Each bucket of a swinging-bucket rotor hangs between two of these, facing each other, and turns 90° on them in every run.

Distances are along the pivot axis from the bucket's middle.
- The rotor's aluminium arm runs from 30 to 47, with a reamed 10 mm hole right through. The part goes in from the bucket's side.
- The bucket, anodised aluminium, has a groove 8.2 mm wide with a round closed end that rests on the part. The groove's floor is at 24.6 and the bucket's outer face at 29.
- At full speed each part carries 4 kN across its axis.
- The bucket is lifted off and hung back daily.
- Rotor and parts are autoclaved at 121 °C, and must not loosen or rust.

Four buckets make eight a rotor: 24,000 a year.

Four kilonewtons on a journal barely 4 mm long, with a bucket turning on it, call for a hard surface that doesn't rust. I turn the pegs from 420 stainless, harden them and grind them.

The journal is 8 mm, 0.2 under the groove, and its tip at 25 stays 0.4 mm off the groove's floor. A collar of 12 × 0.7 mm seats against the arm, sets the depth and keeps the bucket off the aluminium. Behind it a 9 mm relief lets the grinding wheel run out. That neck is the weakest section: 4,000 N × 4 mm / 71.6 mm³ = 224 MPa, low for hardened 420.

The 0.5 mm fillet between journal and collar starts at 28.8, so a groove with a sharp edge, at 29, rides on it, 0.04 mm above the journal. I ask the bucket's designer for a 0.5 mm chamfer round that outer edge. The groove then bears only up to 28.5, 0.3 mm short of the fillet, and that is as far as the bucket can slide before it meets the collar at 29.3. With the bucket in the middle, 3.2 mm of the journal still carries it.

The shank is 10.01 mm, a light shrink fit that spares the arm. Over 100 K the aluminium hole grows about 0.013 mm more than the steel, so in the autoclave the grip is gone. A retaining compound has to hold the peg then, which needs a cycle test.

The part in FreeCAD (millimetres):

```python
"""Peg. A light shrink fit spares the arm.

z = 0 is the tip, 25 mm from the bucket's middle; z runs along the pivot axis into the arm.
"""

import FreeCAD as App
import Part
from FreeCAD import Vector
import math

SLOT_W = 60
PEG_D, PEG_L, PEG_TIP, PEG_SHANK, PEG_PRESS, PEG_COLLAR, PEG_RELIEF = 8, 22, 25, 10, 0.01, (12, 0.7), (9, 1)


def outline(points, radii=None):
    """A closed polygon; radii: {corner's number: radius}."""
    radii = radii or {}
    pts = [Vector(x, 0, z) for x, z in points]
    corners = []
    for k, p in enumerate(pts):
        if k not in radii:
            corners.append((p, None, p))
            continue
        r = radii[k]
        u = (pts[k - 1] - p).normalize()
        v = (pts[(k + 1) % len(pts)] - p).normalize()
        half = u.getAngle(v) / 2
        setback = r / math.tan(half)
        middle = p + (u + v).normalize() * (r / math.sin(half) - r)
        corners.append((p + u * setback, middle, p + v * setback))

    edges = []
    for k, (start, middle, end) in enumerate(corners):
        if middle is not None:
            edges.append(Part.Arc(start, middle, end).toShape())
        edges.append(Part.LineSegment(end, corners[(k + 1) % len(corners)][0]).toShape())
    return Part.Face(Part.Wire(edges))


def peg_section():
    r, wall, (collar, t), (relief, w) = PEG_D / 2, SLOT_W / 2 - PEG_TIP, PEG_COLLAR, PEG_RELIEF
    shank = (PEG_SHANK + PEG_PRESS) / 2
    return outline([(0, 0), (r - 0.3, 0), (r, 0.3), (r, wall - t), (collar / 2, wall - t), (collar / 2, wall), (relief / 2, wall), (relief / 2, wall + w), (shank, wall + w),
                    (shank, PEG_L - 1), (shank - 0.5, PEG_L), (0, PEG_L)], {3: 0.5, 6: w / 2 - 0.01, 7: w / 2 - 0.01})


peg = Part.makeSolid(peg_section().revolve(Vector(0, 0, 0), Vector(0, 0, 1), 360))

result = peg
Part.show(result)
```
